An 11 kg cutting head hangs from a vertical shaft, and this part joins the two. Heights are from the top face of the head's steel hanger, which has a bore 16 mm in diameter and 7 deep on the shaft's axis. Round the shaft the hanger is 30 mm wide and ends in a half-round of that width. In front of it a 14 mm tube of the sharpener stands up to 49 mm, with its axis 23.6 mm from the shaft's. The shaft is 19.96 mm in diameter and its lower end is at 22 mm. At 33 mm a motor lead leaves the shaft towards the motor through a 12 mm hole, with a rubber bush round it. At 46 mm the shaft has two drilled seats for M5 set screws, one on each side, square to the lead. A control box begins 163 mm up. Cloth drags at the knife with about 50 N, 448 mm below the datum, and the head must not rock. The volume is 150 a year.

Rocking is governed by the length of the fit, so I make the bore 93 mm deep. With 0.04 to 0.06 mm of clearance on the shaft, the head could still swing 0.2 to 0.3 mm to each side at the knife, and two opposed screws at one height don't take that up. So a third M5 thread, at 80 mm on the side away from the lead, takes a flat-pointed set screw, 5 mm long, which presses the shaft against the bore and is tightened before those two. The drag gives 28 N m at the bore's mouth, which the screw, 35 mm below it, holds with about 800 N; tightened to 2 N m, it gives about 2000.

The body is bright S235 bar, 30 mm in diameter and 115 long, which ends 48 mm below the control box. A 15.9 mm spigot, 6 mm long, centres it in the hanger before welding. The hanger's nose is flush with the bar, so a fillet finds no ledge round the front, and the sharpener's tube leaves only 1.6 mm for a bead. A square lower edge would give the weld no groove, so the bar's has a bevel of 3 mm at 45 degrees all round, which is filled and dressed flush in front. The drag's 22 N m then puts about 14 MPa on the weld. The lowest 22 mm stays solid and gives the shaft a floor to stand on. The bore is reamed to 20 H7.

One wall has a 12 mm hole for the lead at 33 mm. The drag gives 24 N m there; counting only half the tube's section, that is 23 MPa. Two M5 threads at 46 mm take the other set screws, whose points enter the shaft's seats, so they carry the head by shape and not by friction alone.

The model, in OpenSCAD:

```openscad
// Hanger sleeve. Heights here run from the knife's edge on the table, so the hanger's top face is at z = 448; the lead leaves toward +x.

$fn = 96;

LEAD = 0.5;
SWIVEL_D = 20;
SWIVEL_FOOT = 470;
HANGER_Z = [436, 448];
SPIGOT_D = 15.9;
SPIGOT_LENGTH = 6;
SLEEVE_OUTSIDE = 30;
SLEEVE_TOP = 563;
SLEEVE_SCREW_Z = 494;
STEADY_SCREW_Z = 528;
SCREW_D = 5;
WELD_BEVEL = 3;
LEAD_Z = 481;
LEAD_HOLE = 12;
eps = 0.01;

// A turned body with lead-in chamfers at both ends.
module body() {
    foot = HANGER_Z[1] - SPIGOT_LENGTH;
    rotate_extrude()
        polygon([
            [0, foot],
            [SPIGOT_D / 2 - LEAD, foot],
            [SPIGOT_D / 2, foot + LEAD],
            [SPIGOT_D / 2, HANGER_Z[1]],
            [SLEEVE_OUTSIDE / 2, HANGER_Z[1]],
            [SLEEVE_OUTSIDE / 2, SLEEVE_TOP - LEAD],
            [SLEEVE_OUTSIDE / 2 - LEAD, SLEEVE_TOP],
            [0, SLEEVE_TOP]
        ]);
}

module weld_groove() {
    rotate_extrude()
        polygon([
            [SLEEVE_OUTSIDE / 2 - WELD_BEVEL - 1, HANGER_Z[1] - 1],
            [SLEEVE_OUTSIDE / 2 + 1, HANGER_Z[1] - 1],
            [SLEEVE_OUTSIDE / 2 + 1, HANGER_Z[1] + WELD_BEVEL + 1]
        ]);
}

module swivel_bore() {
    translate([0, 0, SWIVEL_FOOT])
        cylinder(d = SWIVEL_D, h = SLEEVE_TOP - SWIVEL_FOOT + eps);
    translate([0, 0, SLEEVE_TOP - LEAD])
        cylinder(r1 = SWIVEL_D / 2, r2 = SWIVEL_D / 2 + LEAD + eps, h = LEAD + eps);
}

difference() {
    body();
    weld_groove();  // the weld's groove, dressed flush in front
    swivel_bore();  // 20 H7

    translate([0, 0, LEAD_Z])
        rotate([0, 90, 0])
            cylinder(d = LEAD_HOLE, h = SLEEVE_OUTSIDE / 2 + eps);

    translate([0, 0, SLEEVE_SCREW_Z])
        rotate([90, 0, 0])
            cylinder(d = SCREW_D, h = SLEEVE_OUTSIDE + 2 * eps, center = true);

    // its screw presses the shaft against the bore
    translate([0, 0, STEADY_SCREW_Z])
        rotate([0, -90, 0])
            cylinder(d = SCREW_D, h = SLEEVE_OUTSIDE / 2 + eps);
}
```
